Under a robot vacuum cleaner, a door holds the battery in and lets the owner change it with a screwdriver. The datum is the centre of the battery bay at the belly's surface, x right, y forward, z up into the robot. The bay's opening is 70.6 x 38.4 mm. A pocket for the battery's plug joins it, from x 32.5 to 59.5 and y 0.2 to 22.2, and must be covered too. Screw seats lie at (±41.5, -5.7), z 4.

The pack is 69 x 37 x 18.8 mm with round long sides, rests on the door from z 1.6 and is pressed down by foam; with its weight that makes about 6 N. Nothing may stand below the belly, which slides over thresholds. Room is x ±64, y -21.5 to 25, but only to 22 in the middle, and less the hollow posts that open in the belly at (±45.5, -12.5) and (±64, 3), up to 4.4 mm wide. 100,000 a year.

The door is a flat ABS moulding, 1.6 mm thick, so that the pack rests on it where the bay expects it. Its outline covers bay and plug pocket in one piece. The pocket is on one side only, so the door cannot go in the wrong way round.

A 1.6 mm plate under a steady 6 N would sag between the screws, which stand 83 mm apart. Two ribs 3.8 mm high run along the long sides, in the corners that the round cells leave free, so they cost no height.

At each screw the plate forms a cup that reaches up to the seat at z 4. The head of a 2.6 mm screw is about 2.2 mm high and lies in a recess 2.4 mm deep, so nothing catches on a threshold.

The edge over the pocket is set back 0.5 mm at the front, where the gate is, so that its remains do not foul the opening.

CAD program (build123d, mm):

```python
"""Battery door. The origin is on the floor under the robot's centre; the brief's datum lies at (0, 63, 9)."""

import math
from build123d import *

DRAFT = 1
SLIGHT = 0.6
SLIGHT_LEAN = math.tan(math.radians(SLIGHT))
GATE_FLAT = 0.5  # an edge that fits into another piece is set back so far at its gate, to clear the vestige
SIDES = (-1, 1)  # left, right
UNIT_HOLE = 2.9
UNIT_BOSS = 5.4
RADIUS = 140
BELLY = 9
BAY = (70, 37.8, 20.6)
BAY_Y = 63
DOOR_SCREWS = [(s * 41.5, 57.3) for s in SIDES]
PLUG_POCKET = (27, 22)
DOOR_CUP = (8.2, 2.4)
PLUGS = {  # sockets on the main board, the battery's under it: x, y, turn, ways
    "left wheel": (-33, 49.5, 0, 5), "left brush": (-21, 49.5, 0, 2), "touch": (-7, 49.5, 0, 5), "fan": (9, 49.5, 0, 4), "right brush": (21, 49.5, 0, 2), "right wheel": (33, 49.5, 0, 5),
    "left drop": (-45.5, 60, 90, 3), "socket": (-45.5, 71.5, 90, 2), "switch": (-44.5, 81.5, 90, 2),
    "right drop": (45.5, 60, 90, 3), "battery": (43, 74.2, 90, 3), "dock": (45.5, 84, 270, 2), "front drop": (-13, 106, 0, 3),
}


def rect(width, depth, radius=0, at=(0, 0)):
    with BuildSketch() as sketch:
        with Locations(at):
            RectangleRounded(width, depth, radius) if radius else Rectangle(width, depth)
    return sketch.face()


def span(x0, x1, y0, y1, radius=0):
    return rect(abs(x1 - x0), abs(y1 - y0), radius, ((x0 + x1) / 2, (y0 + y1) / 2))


def disc(diameter, at=(0, 0)):
    with BuildSketch() as sketch:
        with Locations(at):
            Circle(diameter / 2)
    return sketch.face()


def slot(a, b, width):
    with BuildSketch() as sketch:
        SlotCenterPoint(((a[0] + b[0]) / 2, (a[1] + b[1]) / 2), b, width)
    return sketch.face()


def blend(*outlines, less=(), within=None, radius=0):
    """Several outlines as one, less others and clipped by one."""
    with BuildSketch() as sketch:
        add(list(outlines))
        if less:
            add(list(less), mode=Mode.SUBTRACT)
        if within:
            add(within, mode=Mode.INTERSECT)
        if radius:
            fillet(sketch.vertices(), radius)
    return sketch.face()


def prism(outline, z0, z1, draft=DRAFT, on=Plane.XY):
    """The outline drawn from z0 to z1; it narrows by the draft on its way."""
    outline = outline if outline.normal_at().Z > 0 else -outline
    with BuildPart() as body:
        extrude(outline, abs(z1 - z0), taper=draft)
    solid = body.solid() if z1 > z0 else body.solid().mirror(Plane.XY)
    return on.location * Pos(0, 0, z0) * solid


def plate(outline, z0, z1, on=Plane.XY):
    return prism(outline, z0, z1, 0, on)


def post(at, diameter, root, tip):
    """A round boss or core pin, with its diameter at the tip; a tall one has the slight draft."""
    draft = DRAFT if abs(tip - root) < 14 else SLIGHT
    return prism(disc(diameter + 2 * abs(tip - root) * math.tan(math.radians(draft)), at), root, tip, draft)


def pin(at, diameter, z0, z1):
    return plate(disc(diameter, at), z0, z1)


def rib(a, b, root, tip, thick=1.1):
    return prism(slot(a, b, thick + 2 * abs(tip - root) * SLIGHT_LEAN), root, tip, SLIGHT)


DOOR_T = 1.6
POCKET_END = BAY[0] / 2 - 2.5 + PLUG_POCKET[0]
DOOR_SEAT, DOOR_FRONT = BELLY + DOOR_CUP[1] + DOOR_T, PLUGS["battery"][1] + PLUG_POCKET[1] / 2 + 1.2


def door_outline(more=0):
    over_pocket = span(BAY[0] / 2 - 6 - more, POCKET_END + 1 + more, DOOR_SCREWS[1][1] - more, DOOR_FRONT + more, 2 + more)
    return blend(rect(BAY[0] + 4 + 2 * more, BAY[1] + 3.6 + 2 * more, 3 + more, (0, BAY_Y)), over_pocket, slot(*DOOR_SCREWS, DOOR_CUP[0] + 1 + 2 * more))


cup, sunk = DOOR_CUP
with BuildPart() as door:
    extrude(Pos(0, 0, BELLY) * door_outline(), DOOR_T)
    add(plate(span(0, RADIUS, DOOR_FRONT - GATE_FLAT, RADIUS), BELLY, BELLY + DOOR_T), mode=Mode.SUBTRACT)
    for y in (BAY_Y + s * (BAY[1] / 2 - 0.8) for s in SIDES):  # stiffeners, in the corners that the round cells leave free
        add(rib((-BAY[0] / 2 + 4, y), (BAY[0] / 2 - 4, y), BELLY + DOOR_T, BELLY + DOOR_T + 3.8))
    add([post(at, cup, BELLY + DOOR_T, DOOR_SEAT) for at in DOOR_SCREWS])
    add([post(at, UNIT_BOSS, BELLY, BELLY + sunk) for at in DOOR_SCREWS] + [pin(at, UNIT_HOLE, BELLY, DOOR_SEAT) for at in DOOR_SCREWS], mode=Mode.SUBTRACT)  # the screws' heads lie sunk

result = door.part
```
